A welding robot's motor and signal cables enter through a box on the rear wall of its base. Design the box without its lid. Datum: centre of the box's place on the wall, x to the right, y up, z out from the wall.
- Wall opening: x −120 to 60, y ±80. Four M8 threads at x ±100, y ±93.
- Two round connectors face right, centred at z 100, y ±58. Each has a 70 mm square flange, and needs a 62 mm hole and four M4 threads on a 55.6 mm square, on one flat face.
- A flat lid with a gasket closes the front, on M5 screws at x −135, 0 and 135, y ±100. A circuit board hangs 10 mm below it.
- Two M6 earthing points inside.
- Room: 330 wide, 260 high, 200 deep.
- Weld shop dust; plugs are pulled by hand.
- 200 a year.

A deep box with bosses, a thick connector face and a closed rim suits a sand casting in A356 at 200 a year; a folded box would need all of these welded in. It is 300 × 230 mm with 8 mm walls.

The rim stands at z 180. The connector flanges end at z 135, 45 mm short of it.

The sides have 1.2° of draft, so the connectors can't sit on a raw side. A pad on the right is milled flat at x 151, about 11 mm thick at the holes, which gives the M4 threads their length. The opposite side carries an undrafted pad up to z 100, on which the box stands while that face is milled.

Six 19 mm bosses take the lid's M5 threads, 14 mm deep. The earthing points are 22 mm bosses, 4 mm proud of the floor, so an M6 gets 12 mm of thread. The back has the same opening as the wall. Both faces stay as cast, and bare they would let weld dust in through the gaps between them. So the box is bolted on over a bead of polyurethane sealant, laid round the back's edge outside the M8 holes, where the back is at least 17 mm wide.

The part in build123d (millimetres):

```python
"""Entry box."""

import math
from functools import cache
from build123d import *

DRAFT = 1.2
STOCK = 3
PITCH = {3: 0.5, 4: 0.7, 5: 0.8, 6: 1, 8: 1.25, 10: 1.5, 12: 1.75, 16: 2, 20: 2.5}
TAP_DRILL = {3: 2.5, 4: 3.3, 5: 4.2, 6: 5, 8: 6.8, 10: 8.5, 12: 10.2, 16: 14, 20: 17.5}
CLEAR = {3: 3.4, 4: 4.5, 5: 5.5, 6: 6.6, 8: 9, 10: 11, 12: 13.5, 16: 17.5, 20: 22}
ENTRY_SIZE = (300, 230)
ENTRY_DEPTH = 180
ENTRY_WALL = 8
ENTRY_WINDOW = [(-120, -80, 20), (60, -80, 20), (60, 80, 20), (-120, 80, 20)]
ENTRY_SCREWS = [(u, v) for u in (-100, 100) for v in (-93, 93)]
ENTRY_LID_SCREWS = [(u, v) for u in (-135, 0, 135) for v in (-100, 100)]
ENTRY_EARTHS = [(100, 30), (100, -30)]
EARTH_BOSS = (22, 12)
SOCKET_FACE = 151
SOCKET_PAD = 96
SOCKETS = [(58, 100), (-58, 100)]
SOCKET_HOLE = 62
SOCKET_SCREWS = [(u, v) for u in (-27.8, 27.8) for v in (-27.8, 27.8)]
TOP = Plane.XY
FRONT = Plane.YZ
CUT = Mode.SUBTRACT


def outline(corners, inset=0):
    """A polygon through corners (u, v) or (u, v, radius)."""
    with BuildSketch() as sketch:
        points = [c[:2] for c in corners]
        clockwise = sum(a[0] * b[1] - a[1] * b[0] for a, b in zip(points, points[1:] + points[:1])) < 0
        Polygon(*(points[::-1] if clockwise else points), align=None)
        for u, v, radius in (c for c in corners if len(c) > 2 and c[2]):
            fillet(sketch.vertices().sort_by_distance((u, v, 0))[0], radius)
        if inset:
            offset(amount=-inset)
    return sketch.sketch


def oblong(u0, u1, v0, v1, radius=0):
    return outline([(u0, v0, radius), (u1, v0, radius), (u1, v1, radius), (u0, v1, radius)])


def centred(width, height, radius=0):
    return oblong(-width / 2, width / 2, -height / 2, height / 2, radius)


def round_at(d, at=(0, 0)):
    with BuildSketch() as sketch:
        with Locations(at):
            Circle(d / 2)
    return sketch.sketch


def prism(plane, sketch, start, end, draft=0, edge=0, mode=Mode.ADD):
    """Extrudes a sketch between two levels of a plane; it narrows by draft and its far edge is rounded."""
    with BuildPart() as slab:
        extrude(sketch, amount=abs(end - start), dir=(0, 0, 1), taper=draft)
        if edge:
            fillet(slab.faces().sort_by(Axis.Z)[-1].edges(), edge)
    solid = slab.part if end > start else slab.part.mirror(Plane.XY)
    add(solid.moved(plane.offset(start).location), mode=mode)


def discs(plane, d, start, end, at=((0, 0),), mode=Mode.ADD):
    low = plane.offset(min(start, end))
    add([Solid.make_cylinder(d / 2, abs(end - start), low.shift_origin(low.from_local_coords(p))) for p in at], mode=mode)


def holes(plane, d, start, end, at=((0, 0),)):
    discs(plane, d, start, end, at, CUT)


def tapped(plane, size, face, end, at=((0, 0),)):
    """Blind threads, drilled two pitches deeper."""
    holes(plane, size, face, end, at)
    holes(plane, TAP_DRILL[size], end, end + math.copysign(2 * PITCH[size], end - face), at)


def faced(plane, level, beyond):
    """Takes the stock between two levels off a casting."""
    holes(plane, 4000, level, beyond)


@cache
def entry_box_casting():
    wide, high = ENTRY_SIZE
    with BuildPart() as box:
        prism(TOP, centred(wide, high, 16), 0, ENTRY_DEPTH + STOCK, DRAFT)
        prism(TOP, oblong(wide / 2 - 2 * ENTRY_WALL, SOCKET_FACE + 6, -SOCKET_PAD, SOCKET_PAD, 5), 0, ENTRY_DEPTH + STOCK, DRAFT)  # pad for the sockets
        prism(TOP, oblong(-wide / 2, ENTRY_WALL - wide / 2, -92, 92), 0, 100)  # pad that it stands on while that one is milled
        prism(TOP, centred(wide - 2 * ENTRY_WALL, high - 2 * ENTRY_WALL, 10), ENTRY_WALL, ENTRY_DEPTH + STOCK, DRAFT, mode=CUT)
        discs(TOP, 19, ENTRY_WALL, ENTRY_DEPTH + STOCK, ENTRY_LID_SCREWS)
        for at in ENTRY_EARTHS:
            prism(TOP, round_at(EARTH_BOSS[0], at), ENTRY_WALL, EARTH_BOSS[1], 10)
        prism(TOP, outline(ENTRY_WINDOW), 0, ENTRY_WALL, mode=CUT)
    return box.part


with BuildPart() as box:
    add(entry_box_casting())
    faced(TOP, ENTRY_DEPTH, ENTRY_DEPTH + 10)
    faced(FRONT, SOCKET_FACE, SOCKET_FACE + 10)
    tapped(TOP, 5, ENTRY_DEPTH, ENTRY_DEPTH - 14, ENTRY_LID_SCREWS)
    holes(TOP, CLEAR[8], 0, ENTRY_WALL, ENTRY_SCREWS)  # a bead of sealant goes round the back outside them
    holes(TOP, 6, 0, EARTH_BOSS[1], ENTRY_EARTHS)
    holes(FRONT, SOCKET_HOLE, SOCKET_FACE, SOCKET_FACE - 15, SOCKETS)
    holes(FRONT, 4, SOCKET_FACE, SOCKET_FACE - 15, [(y + u, z + v) for y, z in SOCKETS for u, v in SOCKET_SCREWS])

result = box.part
```
